The holding brake of a servo motor squeezes a lined disc between two flat steel faces. You have the lining.

Its carrier is a stainless disc, 80 mm across and 2.5 mm thick, with a splined hole about 53 mm wide and six 4 mm holes on a 69 mm circle. The steel faces start at 56 mm diameter, and slots in one of them begin at 85.9 mm. Three spacers hold the faces' supports 9.75 mm apart; in that length lie a 4.8 mm armature, the lined disc and an air gap that must be 0.15 mm.

Springs press with 534 N. The brake must hold 7.5 N m even when friction is poor, say 0.22. It works dry at up to 120 °C and mostly holds a shaft at rest. A change of thickness goes straight into the air gap. We need 6,000 a year.

The air gap settles the thickness: 9.75 - 4.8 - 0.15 = 4.8 mm over both faces, so 1.15 mm of lining lies on each side of the disc.

A glued lining would add two glue lines to that stack. I hot press a phenolic friction compound straight onto the disc instead. It flows through the six holes and 2 mm round the rim, which keys both faces together. Both sides are then faced to size.

The ring runs from 62 to 84 mm. That keeps it off the spline and inside the slots at 85.9 mm. Its friction radius is 36.8 mm, so two faces hold 534 × 2 × 0.0368 × 0.22 = 8.6 N m with poor friction, and 11.8 N m at 0.3. The pressure is 534 N/2,523 mm² = 0.21 MPa, which is light for a phenolic lining.

CAD program (CadQuery, mm):

```python
"""Brake lining. Moulded round the disc's rim and through its holes, then faced on both sides: no glue line lies in the air gap's stack."""

import cadquery as cq

LINED_T = 4.8
LINING_OD = 84
LINING_ID = 62
DISC_D = 80
DISC_T = 2.5
ANCHORS = (69, 6, 4)
LINING_T = (LINED_T - DISC_T) / 2


def make_brake_disc():
    return (
        cq.Workplane("XY")
        .circle(DISC_D / 2)
        .polarArray(ANCHORS[0] / 2, 0, 360, ANCHORS[1])
        .circle(ANCHORS[2] / 2)
        .extrude(DISC_T)
    )


lining = (
    cq.Workplane("XY")
    .circle(LINING_OD / 2)
    .circle(LINING_ID / 2)
    .extrude(LINED_T)
    .cut(make_brake_disc().translate((0, 0, LINING_T)))
)

result = lining
```
